Grippers of any make must bolt to this robot's tool axis. The part is the interface between them and the wrist reducer.

Above, the reducer's output face:
- Ø30, with a centre hole of Ø10;
- six M3 threads, 6 deep, on Ø21, for M3x8 cap screws;
- a Ø3.1 hole on the same circle, halfway between two threads, for a dowel that fixes the angle;
- a fixed shelf lies 2 mm above this face, outside Ø40.

Below, a tool face to ISO 9409-1-50-4-M6: Ø63, centring recess Ø31.5, four M6 on Ø50, and a Ø6 pin hole on Ø50.

It carries 5 kg and up to 3.3 N m about its axis, and should weigh little. A gripper must go back at the same angle after service. 200 a year.

The standard settles the tool face; the task is to join it to a much smaller reducer. I turn an aluminium disc, Ø63 and 12 mm thick, which gives the M6 threads two diameters of length.

The centring recess is 6 mm deep and leaves a 6 mm floor. Six M3 screws go through that floor, sunk 3.2 mm, so their heads stay out of the way of a gripper's centring boss. They reach 5.2 mm into the output.

On the upper side a spigot of just under Ø10, 2 mm high, centres the disc in the reducer. A Ø3 dowel pressed into the floor slips into the output and fixes the pin hole's angle.

The M6 threads run right through. A gripper screw that stands more than 2 mm out above would rub on the shelf, so the handbook must limit its length.

The part in CadQuery (millimetres):

```python
"""Tool flange."""

import math
import cadquery as cq

DRILL_POINT = 140
REAMING, REAM_RUN_OUT = 0.2, 1.5

EDGE = 1  # chamfer round the tool face
LEAD = 0.5
FINE_BREAK = 0.2
FIT = 0.04  # play of a slip fit, off the shaft
DOWEL_GRIP = 0.02
PILOT = 2  # height of the centring spigot

# The wrist gear's output: size 8
CENTRE = 10
OUT_PCD, OUT_COUNT = 21, 6
OUT_CLEARANCE, OUT_COUNTERBORE, OUT_SINK = 3.4, 6, 3.2
DOWEL_D, DOWEL_PCD = 3, 21
DOWEL_AT = 180 / OUT_COUNT

FLANGE_D, FLANGE_T, FLANGE_PCD, FLANGE_RECESS_D, FLANGE_RECESS = 63, 12, 50, 31.5, 6
FLANGE_SEAM = (0.5, 0.3)  # wide, deep
TOOL_SCREW, TOOL_SCREWS = 6, 4
TOOL_DOWEL_D, TOOL_DOWEL_DEPTH = 6, 6

# Disc, with its centring spigot
body = (
    cq.Workplane("XY")
    .circle(FLANGE_D / 2)
    .extrude(FLANGE_T)
    .faces("<Z").edges().chamfer(EDGE)
    .faces(">Z").edges().chamfer(LEAD)
)
spigot = (
    cq.Workplane("XY", origin=(0, 0, FLANGE_RECESS))
    .circle((CENTRE - FIT) / 2)
    .extrude(FLANGE_T + PILOT - FLANGE_RECESS)
    .faces(">Z").edges().chamfer(LEAD)
)
body = body.union(spigot)

# Recess in the tool face
recess = cq.Workplane("XY").circle(FLANGE_RECESS_D / 2).extrude(FLANGE_RECESS)
body = (
    body.cut(recess)
    .faces("<Z").edges(cq.selectors.RadiusNthSelector(0)).chamfer(LEAD)
)

# Seam round the rim, with its edges broken
seam_r = FLANGE_D / 2
seam_z0, seam_z1 = FLANGE_T / 2, FLANGE_T / 2 + FLANGE_SEAM[0]
seam = (
    cq.Workplane("XZ")
    .polyline([
        (seam_r - FLANGE_SEAM[1], seam_z0),
        (seam_r - FINE_BREAK, seam_z0),
        (seam_r + FINE_BREAK, seam_z0 - 2 * FINE_BREAK),
        (seam_r + FINE_BREAK, seam_z1 + 2 * FINE_BREAK),
        (seam_r - FINE_BREAK, seam_z1),
        (seam_r - FLANGE_SEAM[1], seam_z1),
    ])
    .close()
    .revolve(360, (0, 0), (0, 1))
)
body = body.cut(seam)

# Tapped holes for the tool
taps = (
    cq.Workplane("XY")
    .polarArray(FLANGE_PCD / 2, 45, 360, TOOL_SCREWS)
    .circle(TOOL_SCREW / 2)
    .extrude(FLANGE_T)
)

# Reamed hole for the tool's dowel
drill_r = (TOOL_DOWEL_D - REAMING) / 2
drilled = TOOL_DOWEL_DEPTH + REAM_RUN_OUT
point = drill_r / math.tan(math.radians(DRILL_POINT / 2))
ream = (
    cq.Workplane("XZ", origin=(FLANGE_PCD / 2, 0, 0))
    .polyline([
        (0, 0),
        (TOOL_DOWEL_D / 2, 0),
        (TOOL_DOWEL_D / 2, TOOL_DOWEL_DEPTH),
        (drill_r, TOOL_DOWEL_DEPTH),
        (drill_r, drilled),
        (0, drilled + point),
    ])
    .close()
    .revolve(360, (0, 0), (0, 1))
)

# Counterbored holes for the screws into the gear's output
floor = cq.Workplane("XY", origin=(0, 0, FLANGE_RECESS))
screw_holes = (
    floor.polarArray(OUT_PCD / 2, 0, 360, OUT_COUNT)
    .circle(OUT_CLEARANCE / 2)
    .extrude(FLANGE_T - FLANGE_RECESS)
)
counterbores = (
    floor.polarArray(OUT_PCD / 2, 0, 360, OUT_COUNT)
    .circle(OUT_COUNTERBORE / 2)
    .extrude(OUT_SINK)
)

# Dowel hole, reamed through
dowel_angle = math.radians(DOWEL_AT)
dowel_hole = (
    floor.center(DOWEL_PCD / 2 * math.cos(dowel_angle), DOWEL_PCD / 2 * math.sin(dowel_angle))
    .circle((DOWEL_D - DOWEL_GRIP) / 2)
    .extrude(FLANGE_T - FLANGE_RECESS)
)

result = body.cut(taps).cut(ream).cut(screw_holes).cut(counterbores).cut(dowel_hole)
```
